An electric push rod lifts the drive wheels of a small vehicle. Your part anchors its rear end to the steel bridge above it.

Take the rear pin's axis as the datum, with x pointing along the rod. The pin is 8 mm. The bridge is a flat 10 mm steel plate whose underside lies 25 above the pin, free for 60 mm behind it and 30 ahead. The rod's end is a fork with an 8.4 mm slot, whose root lies 13 ahead of the pin. The rod swings through 4 degrees.

It pushes with up to 2000 N, so the anchor is loaded backward, away from the rod. Movement is slow and rare. The bridge is part of a welded, coated chassis, used indoors. We build 120 a year, with one of these in each.

The load is 2000 N backward at 25 mm below the bridge, a moment of 50 N m at the root. A laser-cut piece of 8 mm S235, welded to the bridge and coated with the chassis, does this without any folding or machining beyond the drilled hole.

Eight millimetres leave 0.2 mm on each side in the fork. The pin presses on the plate with 2000 / (8 × 8) = 31 MPa.

The foot is 52 long: 40 behind the pin and 12 ahead. The sloping rear edge carries the push back into the bridge like a strut. At the root the bending stress is 50 000 / (8 × 52² / 6) = 14 MPa. Ahead of the pin the edge must stop short of the fork's root at 13, so it ends at 12. The 8.3 hole gives the pin clearance and leaves 7.8 mm of steel below and ahead of it.

The part in CadQuery (millimetres):

```python
"""Actuator lug. The pin's axis runs along y, through x = -120 and z = 241; x points along the rod and z up to the bridge."""

import cadquery as cq

TOP = 280  # top of the chassis
WALL = 4
BRIDGE_T = 10
BRIDGE_Z = TOP - WALL - BRIDGE_T
LEVER_AT, LEVER_Y, LEVER_T, LEVER_ARM = (50, 188), 498, 8, 53
ACTUATOR_L = 170
ACTUATOR_AT = (LEVER_AT[0] - ACTUATOR_L, LEVER_Y, LEVER_AT[1] + LEVER_ARM)
LUG_HOLE = 8.3


x, _, z = ACTUATOR_AT
lug = (
    cq.Workplane("XZ")
    .polyline([(x + 12, BRIDGE_Z), (x + 12, z - 12), (x - 10, z - 12), (x - 40, BRIDGE_Z - 4), (x - 40, BRIDGE_Z)])
    .close()
    .moveTo(x, z)
    .circle(LUG_HOLE / 2)
    .extrude(LEVER_T / 2, both=True)
    .edges("|Y and <Z")
    .fillet(10)
)

result = lug
```
